The piece is a side wall of a toy robot's head, used on the left and the right. Measure lengths back from its front end and heights from the top of the deck it stands on.

- Deck: 2.2 mm foam board with two slots in line, 2.2 mm wide, from 7.5 to 30.9 mm and from 41.5 to 64.9 mm. The wall drops in 3.2 mm further back, then slides forward to its place. Other parts keep it from sliding back. It must not lift out when a child picks up the 110 g toy by the head.
- Between the walls: a battery box reaching back to 67.2 mm, with marker caps on it up to 29.6 mm high. Hide both.
- Cross wall: 2.2 mm board at 34.5 mm, pushed down from above and lifted off by hand. Its own slots stop at 23 mm.
- Front: paper tape joins the wall to a front panel.

Make 100,000 a year.

Dropping in and sliding forward calls for hooks, so each wall has two tabs under its foot. Their necks are 20 mm wide, and a 3 mm toe points forward. Neck and toe together, 23 mm, pass through the 23.4 mm slot. After the slide the toes lie under the deck.

The gap above each toe is 2.0 mm for a 2.2 mm deck, so the hook pulls the wall down tight. A 0.8 mm chamfer starts the toe under the board. Below the deck the tabs are 3.5 mm deep.

The wall is 69 mm long and 31 mm high, which covers both box and caps. A 2.0 mm slot in the middle runs from 23 mm up to the top edge and grips the cross wall.

Foam board, 2.2 mm thick, fits the deck's slots and gives in the squeezed joints. The outline is flat, so it is die-cut, and the same piece serves both sides.

CAD program (FreeCAD, mm):

```python
"""Head side. x = 0 is the middle of its length, with the front end at x = -34.5; y = 0 is the top of the deck."""

import FreeCAD as App
import Part
from FreeCAD import Vector

BOARD = 2.2
GRIP = 0.2  # how much the board is squeezed in a fit, 9% of its thickness
SLOT = BOARD - GRIP
LEAD_IN = 0.8  # chamfer at the tips of the tabs
SIDE_L, SIDE_H = 69, 31
SIDE_CORNER = 1.5
SIDE_TAB_W, SIDE_TAB_AT = 20, 17
HOOK_L = 3
HOOK_H = 3.5
BRIDGE_LAP = 23  # height at which the cross wall's slots bottom in those of the side walls


def hooked_tab():
    """Under a panel's foot, its toe toward -x; the toe's ramp draws the deck into a gap as tight as a slot."""
    heel, toe, low = SIDE_TAB_W / 2, -SIDE_TAB_W / 2 - HOOK_L, -BOARD - HOOK_H
    points = [
        (-heel, 0),
        (-heel, -SLOT),
        (toe + LEAD_IN, -SLOT),
        (toe, -SLOT - LEAD_IN),
        (toe, low + LEAD_IN),
        (toe + LEAD_IN, low),
        (heel - LEAD_IN, low),
        (heel, low + LEAD_IN),
        (heel, 0),
        (-heel, 0),
    ]
    outline = Part.makePolygon([Vector(x, y, -BOARD / 2) for x, y in points])
    return Part.Face(outline).extrude(Vector(0, 0, BOARD))


tab = hooked_tab()
side = Part.makeBox(SIDE_L, SIDE_H, BOARD, Vector(-SIDE_L / 2, 0, -BOARD / 2))
side = side.cut(Part.makeBox(SLOT, SIDE_H, 2 * BOARD, Vector(-SLOT / 2, BRIDGE_LAP, -BOARD)))
corners = [
    e for e in side.Edges
    if e.CenterOfMass.y > SIDE_H - 0.01 and abs(e.CenterOfMass.z) < 0.01 and e.CenterOfMass.x > -SIDE_L / 4
]
side = side.makeFillet(SIDE_CORNER, corners)
side = side.multiFuse([tab.translated(Vector(x, 0, 0)) for x in (-SIDE_TAB_AT, SIDE_TAB_AT)])

result = side.removeSplitter()
Part.show(result)
```
